This part links a spring plate inside a balancer to the eye that pulls on the robot's arm. Positions are along its axis from the balancer's trunnions, with the arm upright.

- Inner end: the spring plate's socket has its floor at −172 and is 18 deep. The plate is structural steel S355, made to suit the outside and joined for good.
- Outer end: the eye's shoulder lies at 361. Its shank is 43.8 across and goes inside; a 16 mm cross pin at 341 holds it.
- It slides over a fixed bronze bush, 44 outside, at 260 to 290.
- A guide and a wiper run on the outside and are chosen to suit; wipers come in round rod sizes. Keep under 90 across, for the springs.
- Pull: 25 kN at most, over a stroke of 210 mm.
- The outer end meets spray and dust. Make 200 a year.

The 44.3 bore passes over the 44 bush and takes the 43.8 shank. A stock pipe of 60.3 × 8 has that bore in name only: with 1% on its outside and 12.5% on its wall, the bore may be anything from about 42 to 47, and the outside may be 59.7, too small to grind to 59.95. So the rod is made from S355 hollow bar, 63 outside and 40 inside, turned and bored right through. Drilling and boring a solid bar 533 long would cost more still for the same shape.

The outside is ground to 59.95, for a standard 60 wiper, and hard chromed against dust and wear. S355 also welds to the spring plate.

The weakest section is at the cross pin's hole: about 1,030 mm² remain, so 25 kN gives 24 MPa. The pin bears on two walls of 7.3 mm, without their rounded edges, 25,000 / (2 × 7.3 × 16) = 107 MPa. Its hole is reamed 20 from the end, which leaves 12 mm of metal ahead of the pin and, less the end's chamfer, about 68 MPa in shear.

There are no other steps or grooves, so the whole length can slide through the guide.

The wiper goes on over the outer end, since the spring plate is fixed to the inner one. A sharp end, 59.95 across, is wider than the relaxed lip and would cut it, as would sharp edges at the pin's hole. So that end has a chamfer 3 long at 20° to the axis, which brings it down to 57.8 across, and the hole's outer edges are rounded by 0.5. Both are polished after chroming, as chrome builds up on edges.

The model, in CadQuery:

```python
"""Balancer rod."""

import math
import cadquery as cq

SLIP = 0.05
ROD_END = -172
ROD_D, ROD_BORE, ROD_TOP = 60 - SLIP, 44.3, 361
ROD_RAMP_L, ROD_RAMP_ANGLE = 3, 20  # leads the wiper onto the outer end; polished after chroming
ROD_RAMP = [(ROD_D / 2, ROD_TOP - ROD_RAMP_L),
            (ROD_D / 2 - ROD_RAMP_L * math.tan(math.radians(ROD_RAMP_ANGLE)), ROD_TOP)]
EYE_PIN = 16
EYE_PIN_Z = 341
ROD_HOLE_EDGE = 0.5  # rounds the hole's outer edges, which the wiper passes over; polished after chroming

# Revolved from the YZ plane, so that the surface's seam lies clear of the pin's hole
tube = (
    cq.Workplane("YZ")
    .polyline([(ROD_BORE / 2, ROD_END), (ROD_D / 2, ROD_END), *ROD_RAMP, (ROD_BORE / 2, ROD_TOP)])
    .close()
    .revolve(360, (0, 0), (0, 1))
)

cross_pin = cq.Workplane("YZ", origin=(-30, 0, EYE_PIN_Z)).circle(EYE_PIN / 2).extrude(60)
tube = tube.cut(cross_pin)

# The hole's rims on the outer surface
result = tube.edges().filter(lambda e: abs(e.Center().x) > 27).fillet(ROD_HOLE_EDGE)
```
